Each fork of a pallet robot hangs by an upright bar, 10 mm thick, on two greased discs of 70 mm. The bar can rock by 1° on them. Design the piece that keeps it from coming off sideways.

Heights are from the floor. The discs are centred at 125 and 285 mm, one above the other, and pass through bores in the bar; the upper bore is drawn out sideways by 2.8 mm, which lets the bar rock. Their end faces are level with each other and stand 0.6 mm proud of the bar. Each disc is held by four M6 screws, 23 mm to either side of its centre and 16 mm above and below; these screws may clamp your piece too.

A housing below reaches up to 96 mm, and a motor stands 23 mm in front of the disc faces. The bar can pull away with 1.1 kN when the fork's tip is pushed sideways. 400 a year; the parts are greased.

One strip across both discs does the job with the screws that are already there. It is 210 x 64 mm, cut by laser from 5 mm S355, with eight 6.6 mm holes.

It is narrower than the discs, so beside them it hardly touches the bar. It holds the bar by the 90 mm of solid metal between the two bores. The discs stand 0.6 mm proud, so tightening the screws doesn't clamp the bar, and it stays free to rock.

For strength I take the whole 1.1 kN in the middle, between the nearest screw rows, 128 mm apart and simply supported: 1100 x 128 / 4 = 35 N m. On 64 x 5 mm that is 132 MPa.

The lower end stops at 100 mm, above the housing. With 6 mm screw heads on top it stands 11 mm high, so the motor keeps 12 mm. I blacken it, since paint would wear off against the bar into the grease.

The part in build123d (millimetres):

```python
"""Disc cover, drawn lying down: x is the height from the floor, and z = 0 is the face that the discs are screwed to, 13.6 behind the strip."""

import math
from build123d import *

ADD = Mode.ADD
CUT = Mode.SUBTRACT
THIN = 5
GUIDE_BLOCKS = (125, 285)
LINK_T = 10
DISC_SCREWS = [(dx, dz) for dx in (-23, 23) for dz in (-16, 16)]
CLEAR = {3: 3.4, 4: 4.5, 5: 5.5, 6: 6.6, 8: 9}


def plan(z=0):
    """A level plane: x and y."""
    return Plane.XY.offset(z)


def rounded_face(points):
    """A face through (x, y) or (x, y, corner radius)."""
    if sum(a[0] * b[1] - a[1] * b[0] for a, b in zip(points, [*points[1:], points[0]])) < 0:
        points = points[::-1]
    corners, edges = [], []
    for k, point in enumerate(points):
        a, p, b = (Vector(*q[:2]) for q in (points[k - 1], point, points[(k + 1) % len(points)]))
        r, u, v = point[2] if len(point) > 2 else 0, (a - p).normalized(), (b - p).normalized()
        half = math.radians(u.get_angle(v)) / 2
        corners.append((p + u * (r / math.tan(half)), p + (u + v).normalized() * (r / math.sin(half) - r), p + v * (r / math.tan(half))) if r else (p,))
    for corner, following in zip(corners, [*corners[1:], corners[0]]):
        if len(corner) == 3:
            edges.append(Edge.make_three_point_arc(*corner))
        if (corner[-1] - following[0]).length > 1e-6:
            edges.append(Edge.make_line(corner[-1], following[0]))
    return Face(Wire(edges))


def outline(*points, mode=ADD):
    add(rounded_face(list(points)), mode=mode)


def field(u0, u1, v0, v1, r=0, mode=ADD):
    outline((u0, v0, r), (u1, v0, r), (u1, v1, r), (u0, v1, r), mode=mode)


def holes(d, points):
    with Locations(*points):
        Circle(d / 2, mode=CUT)


DISC_WEB = 3
DISC_PLAY = 0.6
DISC_END = DISC_WEB + LINK_T + DISC_PLAY

with BuildPart() as cover:
    with BuildSketch(plan(DISC_END)):
        field(GUIDE_BLOCKS[0] - 25, GUIDE_BLOCKS[1] + 25, -32, 32, 8)
        holes(CLEAR[6], [(z + dz, dx) for z in GUIDE_BLOCKS for dx, dz in DISC_SCREWS])
    extrude(amount=THIN)

result = cover.part
```
